Each driven wheel of a 66 kg indoor robot slides up and down on two upright rods, pressed down by a coil spring round each rod. This part holds the spring's upper end under the deck and ends the upward travel. All depths are measured down from the deck's underside.

- Rod: Ø12, passing right through, its shoulder against the deck.
- Spring: outside 27 mm, wire 2.5 mm, fitted length 56.5 mm. It stands on the wheel carrier at a depth of 59.5 mm.
- A Ø21 sliding bush rises inside the spring, its top at a depth of 31.5 mm.
- The bush must stop after rising 8.5 mm, against a rubber ring, Ø21 and 6 mm thick, that this part carries.
- Load: 92 N from the spring; up to 325 N at the stop, when one wheel bears the whole robot.
- 480 a year. Dry, dusty floors.

The depths settle the lengths. The spring needs 56.5 of the 59.5 mm, so its flange is 3 mm thick. The bush top at 31.5 mm, less 8.5 mm of travel and 6 mm of rubber, leaves a part 17 mm long overall.

The stem is Ø21, like the rubber ring glued to its end, and sits in the spring's 22 mm inside with half a millimetre a side, so it also centres the coils. The flange is Ø28, just over the spring's outside. The bore is 12.2 mm, which slips over the rod without a fit to hold.

At the stop, 325 N on the stem's 229 mm² is 1.4 MPa, so strength does not choose the material. I take 6061 aluminium because it cuts fast: everything is round, and the piece is turned, drilled and parted from bar in one clamping. A small chamfer breaks the stem's end.

The model, in CadQuery:

```python
"""Spring seat. Its end carries the upper stop ring.

It is drawn upside down: z is the depth under the deck's underside. PLATE_Z, CARRIER_Z and DECK_Z are heights over the floor.
"""

import cadquery as cq

PLATE_Z = 70
PLATE_T = 4
PLATE_TOP = PLATE_Z + PLATE_T
WHEEL_D = 165
AXLE_FLAT = 6
ROD_D = 12
CARRIER_Z = WHEEL_D / 2 + AXLE_FLAT
BUSH = (21, 57)
BUSH_FLOOR = 3
STOP_RING_T = 6
BUMP = CARRIER_Z - PLATE_TOP - STOP_RING_T  # a wheel moves 8.5 each way to its rubber stops; the foot and the crest of a 1:12 ramp take 8
SEAT_FLANGE = (28, 3)
DECK_Z = 180
SEAT_LENGTH = DECK_Z - CARRIER_Z - BUSH_FLOOR - BUSH[1] - BUMP - STOP_RING_T


def turned(profile):
    """The half section of a round piece, from (radius, z) corners."""
    return cq.Workplane("XZ").polyline(profile).close()


def seat_profile():
    (flange, t), stem = SEAT_FLANGE, BUSH[0] / 2
    return [(flange / 2, 0), (flange / 2, t), (stem, t), (stem, SEAT_LENGTH - 0.5), (stem - 0.5, SEAT_LENGTH)]


profile, bore = seat_profile(), ROD_D / 2 + 0.1
seat = turned([(bore, 0), *profile, (bore, profile[-1][1])]).revolve(360, (0, 0), (0, 1))

result = seat
```
